This axle takes torque from a spur gear in a sewer crawler's sealed gear case to a wheel or hub outside. Measured outward from the vehicle's middle plane, it runs in two 15 × 28 × 7 mm ball bearings at 39 to 46 and 58 to 65 mm (inner rings 19.2 mm outside), carries a 9.5 mm wide gear from 47.5 to 57 mm with a 1 mm shim behind it, passes a lip seal for a 15 mm shaft at 67 to 73 mm, and takes a hub from 73.5 to 84 mm; gear and hub have 15 mm bores and 10 × 5 mm keys, and the hub is held by an M6 screw. It passes 7.3 N m at peak and bears 540 N across its outer end, at about 150 rpm and in sewage down to 10 m; 400 are needed a year.

The outer end stands in sewage and a seal runs on it, so I turn the axle from stainless 303 bar and mill two key seats. It is 15 mm throughout, except for an 18 mm collar from 46 to 47.5 mm. The collar sets the gear off from the inner bearing and, being smaller than 19.2 mm, touches only that bearing's inner ring.

Bending at the outer bearing is 540 N × 22.5 mm = 12 N m, or 37 MPa on a 15 mm section. The hub's seat is 14.98 mm, so that a wheel slides on by hand. A cutter leaves a round end, so each key seat runs on past its key's square end: one through the collar, the other out of the shaft's end. The M6 thread is 14 mm deep.

The model, in CadQuery:

```python
"""Axle."""

import math
import cadquery as cq

PITCH = {2: 0.4, 2.5: 0.45, 3: 0.5, 4: 0.7, 5: 0.8, 6: 1.0, 8: 1.25}  # ISO metric coarse
CASE_FLOOR_Y = 46
GEAR_W = 9.5
GEAR_Y = 47.5
AXLE_D, AXLE_IN_Y, AXLE_END_Y = 15, 39, 84  # without tracks, the stubs take wheels
KEY_W = 5
KEY_SEAT = 4.5
GEAR_KEY, WHEEL_KEY = (GEAR_Y + GEAR_W, GEAR_Y + GEAR_W - 10), (AXLE_END_Y - 10, AXLE_END_Y)  # form AB: the round end, the square end; 70 MPa at peak torque
CAP_Y = (73.5, 90)


def turned(*profile):
    """A body of revolution about z through (diameter, z)."""
    points = [(d / 2, z) for d, z in profile]
    return cq.Workplane("XZ").polyline(points).close().revolve(360, (0, 0, 0), (0, 1, 0))


def key_seat(ends):
    """A keyway, P9, on the +x side of a shaft along z; it runs on past a key's square end."""
    start = ends[0] + math.copysign(KEY_W / 2, ends[1] - ends[0])
    width = KEY_W - 0.02
    return (
        cq.Workplane("YZ", origin=(KEY_SEAT, 0, (start + ends[1]) / 2))
        .slot2D(abs(ends[1] - start) + width, width, 90)
        .extrude(AXLE_D - KEY_SEAT)
    )


def make_axle():
    """z is the distance from the hull's middle plane."""
    d, stub = AXLE_D, AXLE_D - 0.02
    thread, depth = 6, 14
    return (
        turned(
            (0, AXLE_IN_Y), (d - 1, AXLE_IN_Y), (d, AXLE_IN_Y + 0.5),
            (d, CASE_FLOOR_Y), (18, CASE_FLOOR_Y), (18, GEAR_Y), (d, GEAR_Y),
            (d, CAP_Y[0]), (stub, CAP_Y[0]),
            (stub, AXLE_END_Y - 0.5), (stub - 1, AXLE_END_Y), (0, AXLE_END_Y),
        )
        .cut(key_seat(GEAR_KEY))
        .cut(key_seat(WHEEL_KEY))
        # Blind thread, drilled three pitches deeper
        .faces(">Z")
        .workplane(origin=(0, 0, AXLE_END_Y))
        .cboreHole(thread - PITCH[thread], thread, depth, depth + 3 * PITCH[thread])
    )


result = make_axle()
```
